Turning the knob of a clockwork motor winds its spring through this part. Sizes run along its axis from the inner face of a bronze bush's flange, positive toward the knob. The bush has an 8 mm bore from 0 to 8 and a 16 mm flange. The knob has an 8 mm bore from 8.4 to 23.2, and an M4 set screw at 16.7 that must hold it in both directions. Inside, a spring spool has a hexagon hole of 10.1 mm across flats from −35.9 to −16.4; its hollow drum reaches on to 1.6, round the bush's flange. The inner end is carried by a round stainless pilot of 4.96 mm, which projects from −35.6 to −19.4 and turns slowly against it. Torque is 0.33 N m, and up to 1 N m if someone forces the end stop. Everything runs dry at 300 °C; 20,000 are needed each year.

Brass C360 runs dry on the stainless pilot and cuts easily. Starting from 10 mm hexagon bar, the spool's drive is there already: the bar is sawn, turned at one end, bored at the other and given one milled flat.

The hexagon runs from −35.4 to −0.15, so its shoulder can bear on the bush's flange with a little play. The journal is 7.94 mm, for 0.06 mm of play in the bush, and continues into the knob as far as 22.2. At 1 N m its full round sees 16 T / πd³ = 10 MPa.

The 5 mm bore takes the pilot with 0.04 mm of play and is 1 mm deeper than the pilot reaches. A smaller drill point follows, so the reamer has room.

The flat is 6 mm long and 0.8 mm deep under the set screw, which therefore holds by shape in either direction.

The part in OpenSCAD (millimetres):

```openscad
/*
Arbor.

z runs toward the knob, from just behind the motor's back cover. The brief's zero, the inner face
of the bush's flange, is at z = ROOF - BUSH_T = 47.4; the bush sits in the motor's front plate.
*/

$fn = 96;

COVER_T = 0.8;
COVER_Z = 0.2;
CUP_Z = COVER_Z + COVER_T;
COVER_DIMPLE = 1.2;
KNOB_Z = 53.6;
PLATE_T = 1.2;
PILLAR_L = 46;
DECK = CUP_Z + COVER_DIMPLE + PLATE_T;  // inner face of the rear plate
ROOF = DECK + PILLAR_L;  // inner face of the front plate
BUSH_BORE = 8;
BUSH_T = 2;
JOURNAL = BUSH_BORE - 0.06;
HEX = 10;
PILOT_BORE = 5;
PILOT_L = 16;
SET_Z = 10.5;
FLAT_W = 6;
FLAT_Y = 3.2;
KNOB_BORE_Z = 17;
MAIN_Z = 10.1;
END_PLAY = 0.15;
HEX_Z = MAIN_Z + PLATE_T + 0.7;
HEX_END = ROOF - BUSH_T - END_PLAY;
ARBOR_END = KNOB_Z + KNOB_BORE_Z - 1;
eps = 0.01;

// A round piece about z, from its radii and heights.
module turned(profile) {
    rotate_extrude()
        polygon(concat(
            [[0, profile[0][1]]],
            profile,
            [[0, profile[len(profile) - 1][1]]]
        ));
}

r = JOURNAL / 2;
bore = PILOT_BORE / 2;
floor = HEX_Z + PILOT_L + 1;

module flat() {
    translate([-JOURNAL / 2, FLAT_Y, KNOB_Z + SET_Z - FLAT_W / 2])
        cube([JOURNAL, JOURNAL, FLAT_W]);
}

module arbor() {
    difference() {
        union() {
            translate([0, 0, HEX_Z])
                cylinder(h = HEX_END - HEX_Z, d = HEX / cos(30), $fn = 6);
            turned([[r, HEX_END - eps], [r, ARBOR_END - 0.5], [r - 0.5, ARBOR_END]]);
        }
        turned([
            [bore, HEX_Z - eps],
            [bore, floor],
            [bore - 0.1, floor],
            [bore - 0.1, floor + 1],
            [0.01, floor + 2.45]
        ]);
        flat();
    }
}

arbor();
```
